Endless 5 mm pitch HTD belts, 9 mm wide, pass the motion from one sliding plate of a telescopic arm to the next, and each belt must be fixed to a plate at two places. The belt's near edge runs 4.5 mm off the plate, and the neighbouring plate is 16 to 18 mm away. The belt is 2 mm thick above its teeth. The plate has M3 threads 7 mm to the toothed side of the belt's toothed face, at ±9 and ±25 mm along it; some places have only two of them, at −25 and −9. At those, a 19 mm spacer stands between plate and grip, the 4.5 and 18 mm count from the spacer, and the neighbouring plate slides off the grip as the arm goes out. Room across the belt is 19 mm: 12.5 on the toothed side and 6.5 on the other. The pull is 267 N in use, and 1.2 kN if the drive's limit fails. Eight per robot makes 2,400 a year.

An endless belt can't be threaded through a hole, so the grip has a slot that is open on one side, and the belt slides in edgewise. The block is 14 mm thick. At the places with four threads, the neighbouring plate always stands 2 mm from the slot's mouth, and the belt can't work its way out. No clamp plate is needed there.

At the places with two threads, the neighbouring plate stands 4 mm off and slides away: past 312 mm of each stage's 500 mm stroke nothing covers the mouth, and with the slot alone the belt can work its way out and let go of the next plate. So the grip has two M3 threads, 6 mm deep, in the mouth's face at x = ±17, z = -7, countersunk to 5 mm. At these places they hold a steel strip of 60 × 16 × 1 mm over the mouth, with M3 × 6 countersunk screws whose heads go through the strip into the grip and lie flush. The strip is a piece of its own, four per robot: the arm's designer is asked to add it, and to have it screwed on once the belt is in, before the next plate is fitted. The strip takes 1 of the 4 mm. The other 3 are needed: the innermost plate bows about 1.7 mm toward the grip when one of its fingers draws a tote with 100 N.

The slot is 2 mm high and 9.5 mm deep. Twelve holes of 3.2 mm along one face form the tooth gaps, so each tooth carries 267 / 12 = 22 N in use and 100 N at the drive's peak. Drilling them is quicker than milling a true tooth form, and round holes suit the HTD tooth.

The block is 60 × 14 × 16 mm, sawn from 6061 flat bar. It has four M3 holes with sunk heads, so the same grip fits the places with four threads and those with two.

The model, in CadQuery:

```python
"""Belt grip. y = 0 lies on the plate or its spacer, x runs along the belt, and the belt's teeth point to -z."""

import cadquery as cq

CLEAR = {3: 3.4, 4: 4.5, 5: 5.5, 6: 6.6, 8: 9, 10: 11, 12: 13.5}
BELT_T = 2
GRIP, GRIP_IN, GRIP_SCREWS, GRIP_SCREW_Z, GRIP_SLOT = (60, 14, 16), 11, (-25, -9, 9, 25), -7, 9.5

GRIP_TEETH = [(k - 5.5) * 5 for k in range(12)]
GRIP_SINK, GRIP_SINK_D, TOOTH_D, TOOTH_IN = 3, 6.2, 3.2, 0.6
STRIP_SCREWS, STRIP_SINK_D = (-17, 17), 5
STRIP_THREAD, STRIP_DRILL = (3, 6), (2.5, 7.5)  # M3: diameter and depth of the thread, and of its drill

# The face with the slot's mouth; its local axes are (z, x)
mouth = cq.Workplane("ZX", origin=(0, GRIP[1], 0))


def belt_slot(body):
    """The slot that takes twelve teeth of an endless HTD 5M belt; its toothed face is z = 0."""
    return (
        body.copyWorkplane(mouth)
        .center(BELT_T / 2, 0)
        .rect(BELT_T, GRIP[0])
        .cutBlind(-GRIP_SLOT)
        .copyWorkplane(mouth)
        .pushPoints([(-TOOTH_IN, x) for x in GRIP_TEETH])
        .circle(TOOTH_D / 2)
        .cutBlind(-GRIP_SLOT)
    )


grip = cq.Workplane("XY", origin=(0, 0, -GRIP_IN)).box(*GRIP, centered=(True, False, False))
grip = belt_slot(grip)
grip = (
    grip.copyWorkplane(mouth)
    .pushPoints([(GRIP_SCREW_Z, x) for x in GRIP_SCREWS])
    .cboreHole(CLEAR[3], GRIP_SINK_D, GRIP_SINK)
)

# Countersunk threads for the strip that shuts the mouth where the neighbouring plate slides away
strip_spots = [(GRIP_SCREW_Z, x) for x in STRIP_SCREWS]
grip = (
    grip.copyWorkplane(mouth)
    .pushPoints(strip_spots)
    .hole(*STRIP_THREAD)
    .copyWorkplane(mouth)
    .pushPoints(strip_spots)
    .cskHole(STRIP_DRILL[0], STRIP_SINK_D, 90, depth=STRIP_DRILL[1])
)

result = grip
```
